Where a coupler's rod end is bolted to the side of a lever tube, the rod end's head must not rub on the tube as it swings. This part sits between them on an M10 screw. On one side it meets a steel sleeve, 15 mm across, that ends flush with the tube's wall. On the other it meets the rod end's ball, 14 mm wide with a flat face 12.9 mm across; the head round the ball is 28 mm across and 10.5 mm wide. The screw clamps the stack with 6 kN, and the coupler pulls sideways with up to 750 N. A year's need is 48.

The head already stands 1.75 mm back from the ball's face. A ring 3 mm thick makes that 4.75 mm to the tube, enough for the rod end to tilt a little without touching. A thicker ring would only lengthen the screw's overhang.

It is turned from stainless 303, 20 mm across, so it covers the sleeve's end fully. The bore is 10.2 mm, close to the screw, because the ball's face is narrow. With a 0.3 mm chamfer at the bore, 38 mm² of contact is left, and 6 kN gives 158 MPa, below the steel's yield. A looser bore would lose contact quickly.

At a friction of 0.15, the clamp holds 900 N before the joint slips, against the 750 N pull.

CAD program (FreeCAD, mm):

```python
"""Ball spacer."""

import FreeCAD as App
import Part
from FreeCAD import Vector

LEAD_IN = 0.5
BALL_SPACER = 3
PIN_SLEEVE_D = 20
BORE_D = 10.2
BORE_LEAD_IN = 0.3


def rims(shape, radius):
    """The circular edges of a given radius."""
    return [e for e in shape.Edges if isinstance(e.Curve, Part.Circle) and abs(e.Curve.Radius - radius) < 1e-6]


piece = Part.makeCylinder(PIN_SLEEVE_D / 2, BALL_SPACER)
piece = piece.cut(Part.makeCylinder(BORE_D / 2, BALL_SPACER + 2, Vector(0, 0, -1)))
piece = piece.makeChamfer(LEAD_IN, rims(piece, PIN_SLEEVE_D / 2))
piece = piece.makeChamfer(BORE_LEAD_IN, rims(piece, BORE_D / 2))

result = piece
Part.show(result)
```
